- Screw-in connector that takes a standard refrigerant hose on the outside of a charging machine.
- Hose side: 1/4 in SAE flare, 7/16-20 UNF male thread, 45 degree cone.
- Machine side: an M10x1 tapped hole in aluminium, threaded 9.2 mm deep, sealed by a flat copper ring 10 x 14 x 1.
- In one of its places it passes through a 17 mm hole in a 2.5 mm panel that lies right against the tapped face. It has to be tightened from outside. Two M4 pan heads sit on the panel beside that hole, 14 mm to either side of its centre; each is 8 mm across and stands 3.5 mm proud.
- Refrigerant, liquid or gas, from vacuum to 42 bar; at least 3 mm of clear bore.
- Hoses go on and off at every job.
- Three per machine makes 6,000 a year.

Hose nuts wear this thread daily, so I choose C360 brass over aluminium; it also turns fast from bar. The bar is 14 mm hexagon, which does two jobs. Its flats take the spanner, and its end face covers the 14 mm copper ring. Across corners it is 16.2 mm, so it passes the 17 mm hole.

The hexagon is 9 mm long. With the ring under it, 7.5 mm stands in front of the panel. The screw heads there begin 10 mm from the port's axis, so a spanner has to ride over them and gets the outer 4 mm of the flats. That is enough for a ring spanner, which bears on all six corners. Behind the hexagon is a 9 mm M10x1 stud; in front, the flare thread and a cone that ends at 5.2 mm. Both threads have a relief at the shoulder so that the parts seat fully.

The bore is 4.5 mm. The weakest section is the M10 relief, 8.6 mm across, with 42 mm² of metal. If 42 bar acted over the whole ring, the thrust would be 647 N, or 15 MPa there.

The model, in CadQuery:

```python
"""Hose port."""

import math

import cadquery as cq

PORT_HEX = 14
PORT_BORE = 4.5
FLARE_D = 11.11
HOSE_PORT = [(4.3, -9), (5, -8.3), (5, -1.5), (4.3, -1.5), (4.3, 0), (9, 0), (9, 9), (4.6, 9), (4.6, 11), (FLARE_D / 2, 11), (FLARE_D / 2, 17.8), (2.6, 20.75)]


def turned(outline, bore=0):
    """A body of revolution about z."""
    return (
        cq.Workplane("XZ")
        .polyline([(bore / 2, outline[0][1]), *outline, (bore / 2, outline[-1][1])])
        .close()
        .revolve(360, (0, 0), (0, 1))
    )


def hexagon(flats, z0, z1):
    return (
        cq.Workplane("XY")
        .workplane(offset=z0)
        .polygon(6, flats / math.cos(math.pi / 6))
        .extrude(z1 - z0)
    )


outline = HOSE_PORT
bar = PORT_HEX
bore = PORT_BORE

result = turned(outline, bore).intersect(hexagon(bar, outline[0][1], outline[-1][1]))
```
